- Two in each robotic mower, 40,000 a year.
- Job: joins a plastic cutting disc to its motor's shaft.
- Datum: the shaft's lower end, z up along the shaft.
- Shaft: 8 mm, with one flat 3 mm from its axis that ends in a shoulder at z 15.3; M4 thread in its end, for a screw with a 12 mm washer.
- Disc: bears from below on a face at z -0.2; three 4.5 mm holes on a 30 mm circle, M4 screws that reach 5.5 mm past that face; a collar of 42.4 mm inside, 3.5 mm high.
- Motor's screw heads: from z 18 upward.
- Load: 0.4 N m peak, 2,800 rpm.
- Wet grass and sap; the disc must come off for service.

With 40,000 a year and a bore that isn't round, this is a part to press and sinter: a core rod forms the bore with its flat, and no broaching is needed. Stainless powder stands the wet grass. After sintering, only the three M4 holes are drilled and tapped.

The flange is 42 mm across, so the disc's collar centres on it with 0.2 mm of play all round. It is 6 mm thick, which gives the disc's screws their full 5.5 mm of thread.

Above it a neck of 16 mm runs up to the shoulder of the shaft's flat. The hub is 15.5 mm long and stands 0.2 mm past the shaft's end, so the washer clamps the hub and not the shaft. The flat carries the torque over that whole length: 0.4 N m presses its edge with about 11 MPa. Both steps are plain cylinders, which the press can fill and eject straight.

The model, in FreeCAD:

```python
"""Disc hub, z up along the shaft, whose lower end lies at z 5.7 here."""

import math
import FreeCAD as App
import Part
from FreeCAD import Vector

HUB_PCD = 30


def block(x0, x1, y0, y1, z0, z1):
    return Part.makeBox(x1 - x0, y1 - y0, z1 - z0, Vector(x0, y0, z0))


def rod(d, z0, z1, at=(0, 0)):
    return Part.makeCylinder(d / 2, z1 - z0, Vector(*at, z0))


def holes(spots, z0, z1, d):
    return [rod(d, z0, z1, at) for at in spots]


def polar(r, angle):
    return r * math.cos(math.radians(angle)), r * math.sin(math.radians(angle))


def circle_of(r, count, start=0):
    return [polar(r, start + k * 360 / count) for k in range(count)]


def flatted(d, flat, z0, z1, flats=1):
    """A round with one or two flats, which lie flat from its axis on the x sides."""
    return rod(d, z0, z1).common(block(-flat if flats == 2 else -d, flat, -d, d, z0, z1))


HUB_Z = (5.5, 11.5, 21)
HUB_HOLES = circle_of(HUB_PCD / 2, 3, 60)
tapped = True

hub = rod(42, HUB_Z[0], HUB_Z[1]).fuse(rod(16, HUB_Z[1], HUB_Z[2])).removeSplitter()
hub = hub.cut([flatted(8.06, 3.03, 0, 30), *(holes(HUB_HOLES, 0, 20, 4) if tapped else [])])

result = hub
Part.show(result)
```
